- Finger-turned screw that holds a sprung lever down. Fully in, it must stop at the same height each time; two turns out let the lever rise 7.8°.
- Datum: top face of the arm. The arm is 4.76 mm thick there and tapped M4.
- With the screw fully in, its point must be 7.4 below the datum, on a flat disc of 60 HRC, 5 diameter.
- The lever pushes up with 15 N. As it tilts, the contact wanders 1.7 on the disc.
- A separate finger knob with a 5 mm bore, 6.5 deep, is pressed on top.
- Finger torque: up to 0.25 N m against the stop.
- Greased point, room air, isopropanol wipes.
- 500 a year.

Repeatable height comes from a collar, 6.5 mm across and 1.5 high, that seats on the arm. Its underside and the thread are turned in one chucking, so it seats square. Grinding the point last sets the 7.4 mm from stop to point.

The disc tilts under the screw, so a flat end would ride on its edge. The point is a crown of 8 mm radius on a 2.9 mm tip. With 15 N it presses at about 840 MPa. Soft free-cutting steel would flatten, so the point alone is case-hardened to 58 HRC and ground. The thread stays soft and tough.

A relief 1.5 mm wide under the collar lets it seat fully; 3.3 mm of thread still engages the arm when the screw is down. Above the collar a 5.03 mm shank, 6 long, presses into the knob and stops short of its bore's floor, so the knob rests on the collar. The finish is blackened.

The part in build123d (millimetres):

```python
"""Thumbscrew. Tilts the tongue against its spring with a hard, crowned point. Origin under the collar that stops it on the arm."""

import math
from build123d import *

UP = (Align.CENTER, Align.CENTER, Align.MIN)
DOWN = (Align.CENTER, Align.CENTER, Align.MAX)
FLIP = (180, 0, 0)
LEAD_D = 4.76
RELIEF = {2: (1.4, 1.2), 2.5: (1.9, 0.8), 4: (2.9, 1.5), 5: (3.7, 1.5), 6: (4.8, 1.5), LEAD_D: (4.3, 1.5)}  # diameter, width
THUMB_THREAD = 4
PRESS = 0.03
LEAD_IN, LEAD_IN_L = 0.15, 0.4  # taper on what is pressed in
ARM_H = 5 / 8 * IN
PIVOT_H = 4.5
TONGUE_H = 5 / 16 * IN
THUMB_COLLAR_D, THUMB_COLLAR_H = 6.5, 1.5  # seats on the arm when the tongue is level
THUMB_SHANK_D = 5
THUMB_SHANK_L = 6
THUMB_TIP_L, THUMB_TIP_R = 1.5, 8  # a case-hardened point with a ground crown: 840 MPa on the lift pad
TONGUE_DROP = ARM_H - PIVOT_H - TONGUE_H / 2  # its top below the arm's
THUMB_L = TONGUE_DROP  # under its collar
THUMB_TIP_D = RELIEF[THUMB_THREAD][0]
THUMB_TIP_H = THUMB_TIP_R - math.sqrt(THUMB_TIP_R**2 - (THUMB_TIP_D / 2)**2)


def stud(d, length):
    """An outside thread with its relief and chamfer, down from the shoulder."""
    neck, width = RELIEF[d]
    with BuildPart() as piece:
        with Locations((0, 0, -width)):
            Cylinder(d / 2, length - width, align=DOWN)
        chamfer(piece.edges().sort_by(Axis.Z)[0], (d - neck) / 2)
        Cylinder(neck / 2, width, align=DOWN)
    return piece.part


def press_shank(d, length, tight=PRESS, lead=LEAD_IN_L):
    """A shank for a reamed seat of that diameter, with its lead-in, down from the origin."""
    radius = (d + tight) / 2
    with BuildPart() as piece:
        Cylinder(radius, length - lead, align=DOWN)
        with Locations((0, 0, -length)):
            Cone(radius - LEAD_IN, radius, lead, align=UP)
    return piece.part


with BuildPart() as screw:
    Cylinder(THUMB_COLLAR_D / 2, THUMB_COLLAR_H, align=UP)
    with Locations((0, 0, THUMB_COLLAR_H)):
        add(press_shank(THUMB_SHANK_D, THUMB_SHANK_L), rotation=FLIP)
    add(stud(THUMB_THREAD, THUMB_L - THUMB_TIP_L))
    with BuildSketch(Plane.XZ.shift_origin((0, 0, -THUMB_L))):
        with BuildLine():
            side = Polyline((0, 0), (0, THUMB_TIP_L), (THUMB_TIP_D / 2, THUMB_TIP_L), (THUMB_TIP_D / 2, THUMB_TIP_H))
            RadiusArc(side @ 1, side @ 0, THUMB_TIP_R)
        make_face()
    revolve(axis=Axis.Z)

result = screw.part
```
